When a swinging plate returns to its loading position, its tip rests on a bracket at the top of this post. Datum: the foot plate's top, at the middle of the post's back face; x away from the swing axis, z up, mm.

- Foot plate: M6 screws from below at x 7.5, y ±15.
- Rib, against the front: M6 threads at y 0, z 55 and 165.
- Bracket, on the back: M5 screws at y -15 and 10, z 257 and 275. Its stop takes the load at x -7, y -25.
- Sensor plate, on the side at y 25: M4 screws at x 7.5, z 248 and 266.
- A sensor lead runs down the back and needs holding near z 110.

The plate's underside rests at z 297 and may be set 6 lower. Worst load: 126 N downward. We build 20 a year.

The post stands under the plate's tip, so its height is limited. At 281 mm it stays 16 mm below the resting plate, and 10 mm when the plate is set lower.

It is a flat bar of 50 × 15 mm in 6061. The stop's 126 N acts 14.5 mm behind the bar's middle and 25 mm to one side, and bends it with 1.8 and 3.2 N m. Even where a counterbore for the rib's screws narrows it to 39 mm, that is about 2 MPa. The thickness comes from the threads: 15 mm leaves 4.5 mm on each side of the M6 holes in the foot.

The rib's screws go in from the back, with their heads sunk. The bracket's M5 threads go through. The sensor plate's M4 threads are in the side edge, and one more on the back takes a lead clamp.

Outline and cross holes are milled from the back, then the side edge and the foot are tapped. The post is anodised.

The part in FreeCAD (millimetres):

```python
"""Rest post."""

import FreeCAD as App
import Part
from FreeCAD import Vector

DOWN = Vector(0, 0, -1)
LEFT = Vector(-1, 0, 0)
FAR = Vector(0, 1, 0)
PITCH = {4: 0.7, 5: 0.8, 6: 1}
CLEARANCE, COUNTERBORE, COUNTERBORE_DEPTH = 6.6, 11, 6.5  # M6: ISO 4762, ISO 273
RUN_OUT = 2  # pitches of core hole under a blind thread
ALU_TAP, SMALL_TAP = 14, 12  # depth of blind threads: M6, and M4 or M5
CLAMP_TAP = 10


def bores(d, face, points, depth):
    """Cylinders that go into the part from points on a face with this outward direction."""
    return [Part.makeCylinder(d / 2, depth, point, -face) for point in points]


def tapped(d, face, points, depth, through=False):
    holes = bores(d, face, points, depth)
    if not through:
        holes += bores(d - PITCH[d], face, points, depth + RUN_OUT * PITCH[d])
    return holes


def counterbored(face, points, depth):
    return bores(CLEARANCE, face, points, depth) + bores(COUNTERBORE, face, points, COUNTERBORE_DEPTH)


def grid(xs, ys):
    return [(x, y) for x in xs for y in ys]


def pair(pitch, middle=0):
    return (middle - pitch / 2, middle + pitch / 2)


POST_W = 50
POST_T = 15
POST_H = 281
POST_BOLTS = grid((POST_T / 2,), pair(30))
RIB_BACK_BOLTS = (55, 165)
REST_BOLTS = grid(pair(25, -2.5), (-6, -24))  # y, and z from the top
SENSOR_Z = 242
SENSOR_BOLTS = (6, 24)
RIB_SCREWS = counterbored(LEFT, [Vector(0, 0, z) for z in RIB_BACK_BOLTS], POST_T)
POST_CLAMP = Vector(0, 6, 110)
POST_HOLES = (
    RIB_SCREWS
    + tapped(6, DOWN, [Vector(x, y, 0) for x, y in POST_BOLTS], ALU_TAP)
    + tapped(4, LEFT, [POST_CLAMP], CLAMP_TAP)
    + tapped(5, LEFT, [Vector(0, y, POST_H + z) for y, z in REST_BOLTS], POST_T, through=True)
    + tapped(4, FAR, [Vector(POST_T / 2, POST_W / 2, SENSOR_Z + z) for z in SENSOR_BOLTS], SMALL_TAP)
)

post = Part.makeBox(POST_T, POST_W, POST_H, Vector(0, -POST_W / 2, 0))
for hole in POST_HOLES:
    post = post.cut(hole)

result = post.removeSplitter()
Part.show(result)
```
